This part closes the back of a motor over its position sensor and carries the signal connector. Origin: shaft axis on the rear shield's face; z rearward, y up, x to the right seen from the output end.

The shield has a 45.2 mm spigot, 1.5 high, and takes M2.5x8 screws at (-26.8, 11.2) and its three quarter turns. M3 heads, 5.5 across and 3 high, stand at (-26.6, 16.9) and its quarter turns; keep them reachable. The shield's top reaches y 29.3. A flat ring seal, 45.4 x 48.2 x 1 mm, wants 20% squeeze.

Board and plug, 41 mm across, reach z 9.0. The connector sits on a gasket at y 33, centred at x -13.7, z 4.1; its foot is 8.7 x 22, its M2 screws 7.9 either side in x, and seven pins, five of them wired, pass down in the middle.

Expect 95 °C and washdown. End before z 25. Yearly need: 100,000.

The shape has to seal in two directions and hold a connector off centre, so I mould it in PBT-GF30 V0, which is stiff when warm and flame rated. The main tool opens along z; a slide from above forms the connector's seat and window.

The room is 9.9 mm deep, 0.9 more than the plug needs, behind a 1.8 mm end wall. A rebate 0.8 mm deep squeezes the 1 mm ring by 20% as the cover meets the shield.

The screw ears are 4.3 mm thick, so an M2.5x8 reaches 3.7 mm into the shield. They end at 13.6 mm, 0.55 short of the M3 heads, which stay reachable.

A tower on the drum lifts the seat to y 33. The seat runs forward over the shield and clears it by 0.3 mm. Its window is 5.2 x 9.4 mm for the pins and wires. Two 3 mm holes take brass inserts, since M2 threads cut in the plastic would wear.

The model, in build123d:

```python
"""Encoder cover.

Here z is 0 on the motor's front flange and runs toward the output end, against the brief's z.
The rear shield's face lies at z = -79.3. From there the cover reaches back to -91, and its seat forward to -75.3; x and y are the brief's.
"""

import math
from build123d import *

SHIELD_Z = -79.3
COVER_SPIGOT_D = 45.2
COVER_SCREW = (-26.8, 11.2)                             # one of four, in a pinwheel
COVER_Z, COVER_WALL = -91, 1.8
DRUM_R, DRUM_END_R, DRUM_EDGE, DRUM_ROOM_R, TOWER_BLEND = 26.2, 23.7, 1, 21.8, 6
PAD_FLAT, PAD_FROM, PAD_Z, PAD_RIM, PAD_FLOOR = 29.2, -19.5, -85.6, 1.6, 2.2
EAR_Z, EAR_R = -83.6, 2.4
MOULD_DRAFT = 1
TOWER = [(-19.6, 6), (-19.6, 23.8), (-21.4, 26.8), (-21.4, 31), (-7, 31), (-7, 6)]
GUSSET = [(-20.8, 26.4), (-24.2, 28.7), (-24.2, 31), (-20.8, 31)]
GUSSET_Z = -87
TOP_PAD = (6.4, 13.6, 29.7)                 # the raised ear on top: from, to, height
SEAT_Y0, SEAT_Y, SEAT_W, SEAT_Z0, SEAT_Z1, SEAT_R = 29.5, 33, 22, -75.3, -90.4, 1.8
REBATE_R = 24.9
REBATE = 0.8
ENC_X, ENC_Z = -13.7, -83.4
ENC_WINDOW = (5.2, 9.4)
ENC_SCREW_Y, INSERT_D, INSERT_L = 7.9, 3, 3
DOWN = (Align.CENTER, Align.CENTER, Align.MAX)


def tan(degrees):
    return math.tan(math.radians(degrees))


def polar(radius, degrees):
    return radius * math.cos(math.radians(degrees)), radius * math.sin(math.radians(degrees))


def spun(point, degrees):
    return polar(math.hypot(*point), math.degrees(math.atan2(point[1], point[0])) + degrees)


def pinwheel(point):
    return [spun(point, -90 * k) for k in range(4)]


def at_z(z):
    return Plane.XY.offset(z)


def top_plane(y, z=0.0, x=0.0):
    """A plane on top of the motor: its x runs forward along the shaft, its y along the motor's x, and its z up."""
    return Plane((x, y, z), x_dir=(0, 0, 1), z_dir=(0, 1, 0))


def profile(*points):
    """Half a section, from (radius, z) points."""
    with BuildSketch(Plane.XZ) as half:
        with BuildLine():
            Polyline(*points, close=True)
        make_face()
    return half.sketch


def outline(points, z):
    with BuildSketch(at_z(z)) as face:
        with BuildLine():
            Polyline(*points, close=True)
        make_face()
    return face.sketch


def above_seat_foot():
    """All that lies over the seat's underside, which rises both ways from the joint face, for draft."""
    with BuildPart() as room:
        with BuildSketch(Plane.ZY.offset(-ENC_X)):
            rise = 40 * tan(0.7)
            Polygon((SHIELD_Z - 40, SEAT_Y0 + rise), (SHIELD_Z, SEAT_Y0), (SHIELD_Z + 40, SEAT_Y0 + rise), (SHIELD_Z + 40, 80), (SHIELD_Z - 40, 80), align=None)
        extrude(amount=SEAT_W / 2 + 2, both=True)
    return room.part


def cover_pad():
    """One of the four pads: a rim on the shield's outline, cored from behind, and an ear for a screw."""
    ear_y = COVER_SCREW[1] + EAR_R
    with BuildPart() as pad:
        with BuildSketch(at_z(SHIELD_Z)) as plan:
            Polygon((-PAD_FLAT, PAD_FROM), (-14, PAD_FROM), (-14, ear_y), (-PAD_FLAT, ear_y), align=None)
            outer = plan.vertices().group_by(Axis.X)[0].sort_by(Axis.Y)
            fillet(outer[-1], EAR_R)
            fillet(plan.vertices().sort_by_distance((-PAD_FLAT, PAD_FROM, 0))[0], 1.2)
        extrude(amount=PAD_Z - SHIELD_Z, taper=MOULD_DRAFT)
        with BuildSketch(at_z(EAR_Z)):
            with Locations((-PAD_FLAT + 5, COVER_SCREW[1] + 2.2)):
                Rectangle(24, 10)
        extrude(amount=-4, taper=-2, mode=Mode.SUBTRACT)
        with BuildSketch(at_z(SHIELD_Z - PAD_FLOOR)):
            with Locations((-PAD_FLAT + PAD_RIM, PAD_FROM + PAD_RIM)):
                RectangleRounded(20, COVER_SCREW[1] - PAD_FROM - 2 * PAD_RIM - 2.8, 0.8, align=(Align.MIN, Align.MIN))
        extrude(amount=-5, taper=-MOULD_DRAFT, mode=Mode.SUBTRACT)
    return pad.part


def cover_room():
    """The room for the encoder, with a rebate for the gasket at its mouth."""
    section = profile((0, SHIELD_Z), (REBATE_R + 0.05, SHIELD_Z), (REBATE_R, SHIELD_Z - REBATE), (COVER_SPIGOT_D / 2 + 0.15, SHIELD_Z - REBATE),
                      (DRUM_ROOM_R, COVER_Z + COVER_WALL), (0, COVER_Z + COVER_WALL))
    with BuildPart() as room:
        revolve(section.face().fillet_2d(0.8, section.vertices().group_by(Axis.Z)[0].sort_by(Axis.X)[-1:]), Axis.Z)
    return room.part


with BuildPart() as seat:
    with BuildSketch(top_plane(SEAT_Y0 - 0.1, (SEAT_Z0 + SEAT_Z1) / 2, ENC_X)):
        RectangleRounded(SEAT_Z0 - SEAT_Z1, SEAT_W, SEAT_R)
    extrude(amount=SEAT_Y - SEAT_Y0 + 0.1, taper=MOULD_DRAFT)
    add(above_seat_foot(), mode=Mode.INTERSECT)
with BuildPart() as cover:
    drum = profile((0, SHIELD_Z), (DRUM_R, SHIELD_Z), (DRUM_END_R, COVER_Z), (0, COVER_Z))
    revolve(drum.face().fillet_2d(DRUM_EDGE, drum.vertices().group_by(Axis.Z)[0].sort_by(Axis.X)[-1:]), Axis.Z)
    # The tower carries the connector's seat out over the shield, and blends into the drum
    extrude(outline(TOWER, SHIELD_Z), amount=SHIELD_Z - SEAT_Z1 - 0.4, dir=(0, 0, -1), taper=MOULD_DRAFT)
    crease = (TOWER[0][0], math.sqrt(((DRUM_R + DRUM_END_R) / 2) ** 2 - TOWER[0][0] ** 2), (SHIELD_Z + COVER_Z) / 2)
    fillet(cover.edges().sort_by_distance(crease)[0], TOWER_BLEND)
    with PolarLocations(0, 4):
        add(cover_pad())
    with BuildSketch(at_z(SHIELD_Z)):
        with Locations((TOP_PAD[0], TOP_PAD[2])):
            RectangleRounded(TOP_PAD[1] - TOP_PAD[0] + 0.1, 1.6, 0.3, align=(Align.MIN, Align.MAX))
    extrude(amount=EAR_Z - SHIELD_Z, taper=MOULD_DRAFT)
    filler = [(TOWER[-1][0] - 1, PAD_FLAT - 1), (ENC_X + SEAT_W / 2 - 0.5, PAD_FLAT - 1), (ENC_X + SEAT_W / 2 - 0.5, 31), (TOWER[-1][0] - 1, 31)]
    for corners, end in ((GUSSET, GUSSET_Z), (filler, PAD_Z)):
        extrude(outline(corners, SHIELD_Z), amount=SHIELD_Z - end, dir=(0, 0, -1), taper=MOULD_DRAFT)
    add(seat.part)
    add(cover_room(), mode=Mode.SUBTRACT)
    with Locations(*[(*p, SHIELD_Z) for p in pinwheel(COVER_SCREW)]):
        Cone(1.35, 1.4, SHIELD_Z - EAR_Z, align=DOWN, mode=Mode.SUBTRACT)
    with BuildSketch(top_plane(SEAT_Y, ENC_Z, ENC_X)):
        RectangleRounded(*ENC_WINDOW, 1)
    extrude(amount=-21, taper=MOULD_DRAFT, mode=Mode.SUBTRACT)
    with Locations(top_plane(SEAT_Y, ENC_Z, ENC_X)):
        with GridLocations(0, 2 * ENC_SCREW_Y, 1, 2):
            Cylinder(INSERT_D / 2, INSERT_L + 1, align=DOWN, mode=Mode.SUBTRACT)

result = cover.part
```
